We need the lid for the electronics end of a small servo that slides into a panel opening, so nothing may stand proud of its base. Datum in mm: case centre, y toward the lead, z from the base.

The case above ends at z 3.5, plan 20.5 x 40.7, with 1.1 walls and a 2 mm radius of material round each of four screws at x ±7.7, y ±17.8. The screws are 2 mm with heads 3.4 x 1.3, and enter from below.

A circuit board, 17.9 wide, has its underside at z 8.5. It rests upward against ledges beyond x ±7.3, at y -0.5 and 10.1, and this lid must keep it there. Motor tags reach down to z 1.8. A rubber lead seal passes the +y wall through a 6.6 x 3.3 opening centred on the seam; its inner flange is 8.2 x 4.6. Damp air, 0 to 55 °C. 300,000 a year.

A shallow tray does all of this in one moulding of PA6-GF30. The floor is 1.1 mm thick, which leaves 0.7 mm under the motor's tags, and the outside drafts 1.5° away from the seam.

A lip 0.7 mm high and 0.9 thick enters the case with 0.08 mm of play. It is interrupted for 8.7 mm at the lead, where the seal's flange sits, and the wall there has the lower half of the opening.

Four posts rise to z 8.4 under the ledges. They trap the board with 0.1 mm of play and save it any screws of its own.

The screw heads sink into recesses 3.6 mm wide and 1.6 deep, so they lie 0.3 mm inside the base. That leaves 1.9 mm of solid corner under each head to take the clamping. The base's edge is rounded to 0.5 mm, which helps it into the panel.

The model, in build123d:

```python
"""Bottom cover."""

import math
from build123d import *

ON = (Align.CENTER, Align.CENTER, Align.MIN)
CASE_W, CASE_L, CASE_R = 20.5, 40.7, 1.1  # at the lower seam
DRAFT, SHORT_DRAFT = 0.5, 1.0
WALL, ROOT_R = 1.1, 0.3
LOWER_SEAM = 3.5
SEAM_BREAK = 0.1
BASE_DRAFT, BASE_EDGE_R = 1.5, 0.5
LIP_T = 0.9
LIP_H = 0.7
LIP_PLAY = 0.08
LIP_DRAFT = 8
OUTPUT_Y = 10.1
END_PLAY = 0.1
RIB_T = 1.0
LEDGE_X = 7.3
PARTITION_Y = -0.5
SCREW_X, SCREW_Y = 15.4, 35.6
SCREW_CLEAR_D = 2.2
SCREW_BOSS_R = 2.0
SCREW_RECESS_D = 3.6
SCREW_Z = 1.6
BOARD_Z = 8.5
NECK_W = 6.6
NECK_H = 3.3
FLANGE_W = 8.2
BOOT_R = 0.5


def slope(degrees):
    return math.tan(math.radians(degrees))


def outline(z, inset):
    """The plan of the case at height z, drawn in by inset."""
    with BuildSketch(Plane.XY.offset(z), mode=Mode.PRIVATE) as plan:
        RectangleRounded(CASE_W - 2 * inset, CASE_L - 2 * inset, CASE_R)
    return plan.sketch


def drafted(plan, height, angle=DRAFT):
    """A level sketch extruded up or down, with its sides drafted away from it."""
    root = Plane((0, 0, plan.vertices()[0].Z), z_dir=(0, 0, math.copysign(1, height)))
    solids = []
    for face in plan.faces():
        with BuildPart(mode=Mode.PRIVATE) as prism:
            extrude(face, amount=abs(height), dir=root.z_dir)
            draft([f for f in prism.faces() if abs(f.normal_at().Z) < 0.5], root, angle)
        solids += prism.solids()
    return solids


def corner_bosses(z, height, boss_r, angle):
    """A block round each case screw, which runs out into both walls and tapers away from z."""
    with BuildSketch(Plane.XY.offset(z), mode=Mode.PRIVATE) as plan:
        with GridLocations(SCREW_X + 2 * boss_r, SCREW_Y + 2 * boss_r, 2, 2):
            RectangleRounded(4 * boss_r, 4 * boss_r, boss_r)
    return drafted(plan.sketch, height, angle)


def pocket(z, height, inset, boss_r, angle):
    """What lies inside the walls and the corner bosses; it tapers away from z."""
    with BuildPart() as inside:
        with BuildSketch(Plane.XY.offset(z), mode=Mode.PRIVATE) as plan:
            Rectangle(CASE_W - 2 * inset, CASE_L - 2 * inset)
        add(drafted(plan.sketch, height, angle))
        add(corner_bosses(z + height, -height, boss_r + abs(height) * slope(angle), angle), mode=Mode.SUBTRACT)
    return inside.part


def lead_notch():
    """The notch for the strain relief, half in the middle case and half in the bottom cover."""
    with BuildPart() as notch:
        with BuildSketch(Plane.XZ.offset(-CASE_L / 2)):
            with Locations((0, LOWER_SEAM)):
                RectangleRounded(NECK_W, NECK_H, BOOT_R)
        extrude(amount=2 * WALL, both=True)
    return notch.part


lip_top = LOWER_SEAM + LIP_H
with BuildPart() as cover:
    add(drafted(outline(LOWER_SEAM, 0), -LOWER_SEAM, BASE_DRAFT))
    fillet(cover.faces().sort_by(Axis.Z)[0].edges(), BASE_EDGE_R)
    chamfer(cover.faces().sort_by(Axis.Z)[-1].edges(), SEAM_BREAK)
    # Lip, tray and the posts under the board
    add(pocket(LOWER_SEAM, LIP_H, WALL + LIP_PLAY, SCREW_BOSS_R + LIP_PLAY, LIP_DRAFT))
    add(pocket(lip_top, WALL - lip_top, WALL + LIP_PLAY + LIP_T, SCREW_BOSS_R + LIP_PLAY + LIP_T, SHORT_DRAFT), mode=Mode.SUBTRACT)
    fillet(cover.edges().filter_by_position(Axis.Z, WALL - 0.01, WALL + 0.01), ROOT_R)
    with BuildSketch(Plane.XY.offset(lip_top), mode=Mode.PRIVATE) as plan:
        with Locations((0, CASE_L / 2 - WALL)):
            Rectangle(FLANGE_W + 0.5, 2 * LIP_T, align=(Align.CENTER, Align.MAX))
    add(drafted(plan.sketch, WALL - lip_top), mode=Mode.SUBTRACT)
    post_x = CASE_W / 2 - WALL - 2 * LIP_PLAY - 0.1
    with BuildSketch(Plane.XY.offset(WALL)):
        with Locations((0, PARTITION_Y + 0.1), (0, OUTPUT_Y)):
            with GridLocations(LEDGE_X + post_x, 0, 2, 1):
                Rectangle(post_x - LEDGE_X, RIB_T + 0.15)
    extrude(amount=BOARD_Z - END_PLAY - WALL, taper=DRAFT)
    with GridLocations(SCREW_X, SCREW_Y, 2, 2):
        Cylinder(SCREW_RECESS_D / 2, SCREW_Z, align=ON, mode=Mode.SUBTRACT)
        Cylinder(SCREW_CLEAR_D / 2, LOWER_SEAM, align=ON, mode=Mode.SUBTRACT)
    add(lead_notch(), mode=Mode.SUBTRACT)

result = cover.part
```
